Twelve a year of one seat for cylindrical pressure housings on a seabed lander, the same piece in all positions. Each housing is 127 mm across, weighs about 8 kg and lies in two seats.

Datum: the mounting face, on the housing's centre line. The axis is 75 mm above it. A rubber strip, set to 2.6 mm thick, is wound round the housing. A strap closes over the top; its ears have 6.6 mm holes 82.1 mm either side and come to rest 30 mm above the datum.

Some seats go on a 25.4 mm wide slotted upright with M6 nuts, others on a 3 mm sheet floor with 6.6 mm holes; both have fixings 12.7 mm either side of the middle. The floor is flat for 188 mm. On some uprights a screw head, 10.5 mm across and 3.3 mm high, on a washer 18 mm across and 1.6 mm thick, stands 45.7 mm to one side of the middle, left or right.

A snatch puts 80 N on each seat, in any direction. Seawater.

At twelve a year I mill the seats from 6061-T6 plate, with no pattern or die to pay for, then tumble and anodise them.

The block is 182 mm long, inside the 188 mm floor, and 25 mm wide, to match the upright. Its hollow has a radius of 63.5 + 2.6 = 66.1 mm about the housing's axis, which leaves 8.9 mm of metal at the middle.

Two fixing holes at ±12.7 mm are counterbored to a 5 mm floor, so that the screw heads sink below the rubber. The strap's screws go into M6 threads 22 mm deep at ±82.1 mm, in shoulders 30 mm high.

The stray screw head can be on either side, so the base has a notch at both +45.7 and −45.7 mm. Each is 6.5 mm deep over 4.9 mm of washer and head, and still 20.3 mm wide at the top of the 18 mm washer. One piece then serves every position, and one spare covers them all.

The part in build123d (millimetres):

```python
"""Housing saddle. Its mounting face is y = 0, y is up, and the housing lies along z. The notches clear the screw head on an upright, on either side."""

import math
from build123d import *

BAR = 25.4
END_TAP, END_DRILL = 22, 26
PITCH = {3: 0.5, 4: 0.7, 5: 0.8, 6: 1, 8: 1.25, 10: 1.5}  # ISO metric coarse
CLEAR = {3: 3.4, 4: 4.5, 5: 5.5, 6: 6.6, 8: 9}
INNER_X = 4.5 * BAR  # from the lander's middle to the middle of an upright
UPRIGHT_Y = (122, 267, 355)
TUBE_D = 127
BATTERY_X = 202
BATTERY_Z = 177
HOUSING_SEAT = (TUBE_D, BATTERY_X - INNER_X - BAR / 2, 30, 3, 16)
SADDLE_W = 25
STRAP_EAR = 9
SADDLE_NOTCH_R, SADDLE_NOTCH_DEEP, SADDLE_SINK_D, SADDLE_FLOOR = 13, 6.5, 13, 5
LINER_SET = 2.6
LEVER_Z = 193
LEVER_FALL = 35
TAIL_RISE = 12
BUSH_D = 24
BUSH_TIGHT = 0.1
STOP_AT = UPRIGHT_Y[2] - UPRIGHT_Y[1]
STOP_Z = LEVER_Z - ((BUSH_D + BUSH_TIGHT) / 2 - TAIL_RISE + STOP_AT * math.sin(math.radians(LEVER_FALL))) / math.cos(math.radians(LEVER_FALL))
Y = Vector(0, 1, 0)
Z = Vector(0, 0, 1)
DOWN = (Align.CENTER, Align.CENTER, Align.MAX)
SIDES = (-1, 1)


def at(origin, z=Z, x=None):
    """A place: its origin, and the ways that a piece's z and x point."""
    return Plane(origin=origin, x_dir=x, z_dir=z).location


def outline(*corners):
    """A face through corners (x, y) or (x, y, radius)."""
    with BuildSketch() as shape:
        Polygon(*[c[:2] for c in corners], align=None)
        for corner in (c for c in corners if len(c) == 3):
            fillet(shape.vertices().sort_by_distance((*corner[:2], 0))[0], corner[2])
    return shape.sketch


def tapped(d, thread, drilled, core=None):
    """Tapped holes down from the current locations."""
    Cylinder(d / 2, thread, align=DOWN, mode=Mode.SUBTRACT)
    Cylinder((core or d - PITCH[d]) / 2, drilled, align=DOWN, mode=Mode.SUBTRACT)


def strap_screw(seat):
    """How far a strap's screws stand from its middle."""
    d, *_, reach = seat
    return d / 2 + LINER_SET + reach


seat = HOUSING_SEAT
notches = [side * (BATTERY_Z - STOP_Z) for side in SIDES]

d, axis, height, *_ = seat
end = strap_screw(seat) + STRAP_EAR
with BuildPart() as block:
    with BuildSketch():
        add(outline((-end, 0), (end, 0), (end, height, 2), (-end, height, 2)))
        with Locations((0, axis)):
            Circle(d / 2 + LINER_SET, mode=Mode.SUBTRACT)
        for x in notches:
            with Locations((x, SADDLE_NOTCH_DEEP - SADDLE_NOTCH_R)):
                Circle(SADDLE_NOTCH_R, mode=Mode.SUBTRACT)
    extrude(amount=SADDLE_W / 2, both=True)
    with Locations(*[at((side * BAR / 2, height, 0), Y) for side in SIDES]):
        CounterBoreHole(CLEAR[6] / 2, SADDLE_SINK_D / 2, height - SADDLE_FLOOR)
    with Locations(*[at((side * strap_screw(seat), height, 0), Y) for side in SIDES]):
        tapped(6, END_TAP, END_DRILL)

result = block.part
```
